A robot's head turns 45° each way on this part, and its cables, up to 4 mm thick, run up through the middle. Heights are from the underside of the lower bearing. Two 6807 bearings (35 × 47 × 7) sit pressed in a housing at 0 to 7 and 17 to 24. A set-screw collar with a 35 mm bore and 8 high goes on from below, against the lower one. A fixed plate's top lies at 26. At 36 begins a gear, 8 thick with a 32 mm bore; on it, at 44, stands the head's fork, with a 32 mm recess 3.5 deep and M4 threads at (±18, ±15), reached from below through the gear. Pulls on the head bring 30 N m of bending. One goes into each of 100 robots a year.

Cables through a joint that never makes a full turn need only a hole, so the sleeve is a tube with a 25 mm bore, turned from 6061-T6 bar. At 35 outside, its section modulus is 3,110 mm³, and 30 N m gives about 10 MPa.

The lower 33 mm is 34.98 across. With 0.02 of play it slides into both inner rings, so no assembly force crosses the balls. A shoulder of 38.5 rests on the upper bearing's inner ring only; the collar closes the stack from below.

Above it is a flange, 58 across and 4 thick, ending at 36, where the gear lies. Four 4.5 mm holes let M4 screws clamp flange, gear and fork in one stack. Their heads just pass the 38.5 shoulder and stay clear of the fixed plate. A pilot of 31.96 runs on through the gear and 3 mm into the fork, so both are centred by the same turned diameter.

The model, in CadQuery:

```python
"""Neck sleeve. Its lower end is at z = 0, 9 mm below the lower bearing's underside. The heights among the constants count from the shop's floor, 578 mm below that underside."""

import cadquery as cq

CLEAR = {3: 3.4, 4: 4.5, 5: 5.5, 6: 6.6, 8: 9}  # ISO 273 clearance holes
BEVEL = 0.3  # lead-in of turned shoulders and bores, and the break on cut edges
SLIP = 0.02  # play of a shaft in a bearing's inner ring: it slides in, so no force crosses the balls
UPRIGHT_TOP = 600
B6807 = (35, 47, 7)
YAW_GEAR_Z = 614
YAW_GEAR_W = 8
BEARING_PROUD = 2
SLEEVE_Z = 569
SLEEVE_BORE = 25
SLEEVE_PILOT = 32
SLEEVE_FLANGE = 58
YOKE_Z = YAW_GEAR_Z + YAW_GEAR_W
YOKE_SCREW = (18, 15)


def rod(d, z0, z1):
    """A cylinder about z between two heights above the floor."""
    return cq.Workplane("XY", origin=(0, 0, z0 - SLEEVE_Z)).circle(d / 2).extrude(z1 - z0)


FLANGE_T, PILOT_DEPTH, RING_SHOULDER = 4, 3.5, 38.5
SEAT_TOP = UPRIGHT_TOP + BEARING_PROUD
FLANGE_Z = YAW_GEAR_Z - FLANGE_T

journal = rod(B6807[0] - SLIP, SLEEVE_Z, SEAT_TOP).faces("<Z").edges().chamfer(BEVEL)
shoulder = rod(RING_SHOULDER, SEAT_TOP, FLANGE_Z).faces("<Z").edges().chamfer(BEVEL)
flange = rod(SLEEVE_FLANGE, FLANGE_Z, YAW_GEAR_Z).edges("%CIRCLE").chamfer(BEVEL)
pilot = rod(SLEEVE_PILOT - 0.04, YAW_GEAR_Z, YOKE_Z + PILOT_DEPTH - 0.5).faces(">Z").edges().chamfer(BEVEL)

sleeve = journal.union(shoulder).union(flange).union(pilot)
sleeve = sleeve.faces(">Z").workplane(origin=(0, 0, 0)).hole(SLEEVE_BORE)
sleeve = sleeve.edges("%CIRCLE").edges(cq.selectors.RadiusNthSelector(0)).chamfer(BEVEL)

yoke_holes = (
    cq.Workplane("XY", origin=(0, 0, YAW_GEAR_Z - SLEEVE_Z))
    .rarray(2 * YOKE_SCREW[0], 2 * YOKE_SCREW[1], 2, 2)
    .circle(CLEAR[4] / 2)
    .extrude(-FLANGE_T)
)

result = sleeve.cut(yoke_holes)
```
